- Slides in a bore and pulls six hooks backward by up to 12 mm, with 60 kN, and with 90 kN at most when the screw's friction is low.
- Datum: the plane of the hooks' pivots. These are 6 mm pins 28 mm off the axis, every 60°. Each hook's tongue is 10 mm wide, its eye 6 mm in radius.
- The bore is 76 mm. It begins 8 mm ahead of the datum at the rear end of a 70 mm sleeve, which is the forward stop.
- A bronze nut pulls from behind: spigot 38 mm across, from 6 to 66 mm behind the datum, then a 75 mm flange. Its 28 mm screw can reach 9 mm ahead of the datum. Grease must reach a groove round the spigot, 58 mm behind the datum.
- A hollow in the stud's head, a 129° cone, wants centring from 42 mm ahead.
- Screw torque up to 190 N m must not turn it. Dirt comes from the front.
- Build 40 a year.

The pin is turned from 42CrMo4 in one piece: a 42 mm nose with a cone for the stud, and a head of 75.9 mm that guides it over 74 mm of length.

Six slots, 10.1 mm wide, take the tongues. The pivot holes are blind, so a pressed pin can't walk inward. Beyond the slot 4.55 mm of hole remains, and half a hook's pull, 7.5 kN at most, bears there with 275 MPa; quenched and tempered, the steel yields at about 650. A bore in the nose holds a small spring under each hook.

The nut's spigot enters a 38 mm bore. The pull tries to lift its flange off, so six M8 threads sit midway across the flange, on a 57 mm circle, at 15 kN each at most. A 29 mm bore beyond gives the screw's tip 1 mm to spare.

A seat of 12 x 24 mm in the head takes a key against turning, a 4 mm hole in its floor passes grease to the nut, and an O-ring groove behind the slots wipes the bore.

The part in build123d (millimetres):

```python
"""Draw pin. Z = 0 is the nose's tip and Z runs backward; the datum, the plane of the hooks' pivots, is at Z = 42.

The _Y and _END sizes are stations along the axis, counted from 10 mm ahead of the tip.
"""

from math import cos, radians, sin
from build123d import *

PITCH = {4: 0.7, 5: 0.8, 6: 1, 8: 1.25, 10: 1.5, 16: 1.5, 20: 1.5, 25: 1.5, 27: 1.5}  # M16 and above are fine threads
LEAD_IN, REAM_STOCK, REAM_RUNOUT = 0.5, 0.2, 0.6
PRESS = 0.02
OIL_D = 4
JAW_ANGLES = range(30, 360, 60)
PIVOT_R = 28
PIVOT_Y = 52
PIVOT_D = 6
PIVOT_DEPTH, PIVOT_MOUTH = 9.6, (7, 20)  # the pin's blind hole and its spot face, from the slot's middle
SLEEVE_END = 44
NOSE_Y = 10
NOSE_D = 42
NOSE_CONE = 9
HEAD_D, HEAD_END, SLOT_W, SLOT_FLOOR, SLOT_END = 76, 118, 10.1, 21.5, 64
JAW_SPRING_Y, JAW_SPRING_R, JAW_SPRING_BORE = 34, 8, 6.5
WIPER_Y, WIPER = 70, (72, 2.5)
KEY_Y = 104
KEY_L = 24
KEY_W = 12
KEY_FLOOR = 32
KEY_SCREW_Y, KEY_HEAD_Y = (KEY_Y + side * (KEY_L - KEY_W) / 2 for side in (-1, 1))
NUT_Y = 58
NUT_D = 38
NUT_CIRCLE = 57
NUT_THREAD = 15
PIN_BORE_D, PIN_BORE_Y = 29, 42
DOWN = (Align.CENTER, Align.CENTER, Align.MAX)
UP = (Align.CENTER, Align.CENTER, Align.MIN)


def polar(circle, angles):
    return [(circle / 2 * cos(radians(a)), circle / 2 * sin(radians(a))) for a in angles]


def chamfered(points):
    """Corners (u, v), or (u, v, c) for one that is chamfered by c."""
    out = []
    for k, (u, v, *c) in enumerate(points):
        here = Vector(u, v)
        ends = [here + (Vector(points[n % len(points)][:2]) - here).normalized() * c[0] for n in (k - 1, k + 1)] if c else [here]
        out += [(end.X, end.Y) for end in ends]
    return out


def profile(points, plane=Plane.XZ):
    with BuildSketch(plane) as sketch:
        with BuildLine():
            Polyline(chamfered(points), close=True)
        make_face()
    return sketch.sketch


def blind(d, depth):
    Cylinder(d / 2, depth, align=DOWN, mode=Mode.SUBTRACT)


def core(d):
    return round(d - PITCH[d] + 0.01, 1)


def pilot(d):
    """The stock drill before a reamer."""
    return round(20 * (d - REAM_STOCK)) / 20


def tapped(d, depth):
    """A blind thread, drilled two pitches deeper."""
    blind(d, depth)
    blind(core(d), depth + 2 * PITCH[d])


def reamed(d, depth):
    """A blind dowel hole; the drill goes a little deeper than the reamer."""
    blind(d, depth)
    blind(pilot(d), depth + REAM_RUNOUT)


def seal_groove(d, seal, z):
    """The corners of an O-ring's groove in a shaft of diameter d."""
    half = seal[1] * 0.7
    return [(d / 2, z - half), (seal[0] / 2, z - half), (seal[0] / 2, z + half), (d / 2, z + half)]


def from_station(y, points):
    return [(r, z - y, *c) for r, z, *c in points]


GUIDE_D = HEAD_D - 0.1
PIN_OUTSIDE = from_station(NOSE_Y, [(0, NOSE_Y), (2, NOSE_Y), (NOSE_D / 2, NOSE_Y + NOSE_CONE), (NOSE_D / 2, SLEEVE_END), (GUIDE_D / 2, SLEEVE_END, LEAD_IN),
                                    *seal_groove(GUIDE_D, WIPER, WIPER_Y), (GUIDE_D / 2, HEAD_END, 1)])
PIN_INSIDE = from_station(NOSE_Y, [(NUT_D / 2, HEAD_END, LEAD_IN), (NUT_D / 2, NUT_Y - 1), (PIN_BORE_D / 2, NUT_Y - 1), (PIN_BORE_D / 2, PIN_BORE_Y), (0, PIN_BORE_Y)])


def radial(angle, r, z):
    """A plane r off the lock axis that looks outward; its X runs along the axis."""
    return Plane((r * cos(radians(angle)), r * sin(radians(angle)), z), x_dir=(0, 0, 1), z_dir=(cos(radians(angle)), sin(radians(angle)), 0))


PIVOT_HOLES = [Rot(0, 0, a) * Pos(PIVOT_R, 0, PIVOT_Y - NOSE_Y) * Rot(90, 0, 0) * Pos(0, 0, PIVOT_MOUTH[1]) for a in JAW_ANGLES]

with BuildPart() as pin:
    revolve(profile(PIN_OUTSIDE + PIN_INSIDE), Axis.Z)
    with BuildSketch(*[radial(a, SLOT_FLOOR, SLEEVE_END - NOSE_Y) for a in JAW_ANGLES]):
        SlotOverall(2 * (SLOT_END - SLEEVE_END), SLOT_W)
    with BuildSketch(radial(0, KEY_FLOOR, KEY_Y - NOSE_Y)):
        SlotOverall(KEY_L, KEY_W)
    extrude(amount=HEAD_D / 2, mode=Mode.SUBTRACT)
    with Locations(*[radial(a, NOSE_D / 2, JAW_SPRING_Y - NOSE_Y) for a in JAW_ANGLES]):
        blind(JAW_SPRING_BORE, NOSE_D / 2 - JAW_SPRING_R)
    with Locations(*PIVOT_HOLES):
        Cylinder(PIVOT_MOUTH[0] / 2, HEAD_D / 2, align=UP, mode=Mode.SUBTRACT)
        Cone(PIVOT_MOUTH[0] / 2 - 1, PIVOT_MOUTH[0] / 2, 1, align=DOWN, mode=Mode.SUBTRACT)
        reamed(PIVOT_D - PRESS, PIVOT_MOUTH[1] + PIVOT_DEPTH)
    for d, y in ((6, KEY_SCREW_Y), (OIL_D, KEY_HEAD_Y)):
        with Locations(radial(0, KEY_FLOOR, y - NOSE_Y)):
            blind(d, KEY_FLOOR - NUT_D / 2 + 1)
    with Locations(*[(x, y, HEAD_END - NOSE_Y) for x, y in polar(NUT_CIRCLE, JAW_ANGLES)]):
        tapped(8, NUT_THREAD)

result = pin.part
```
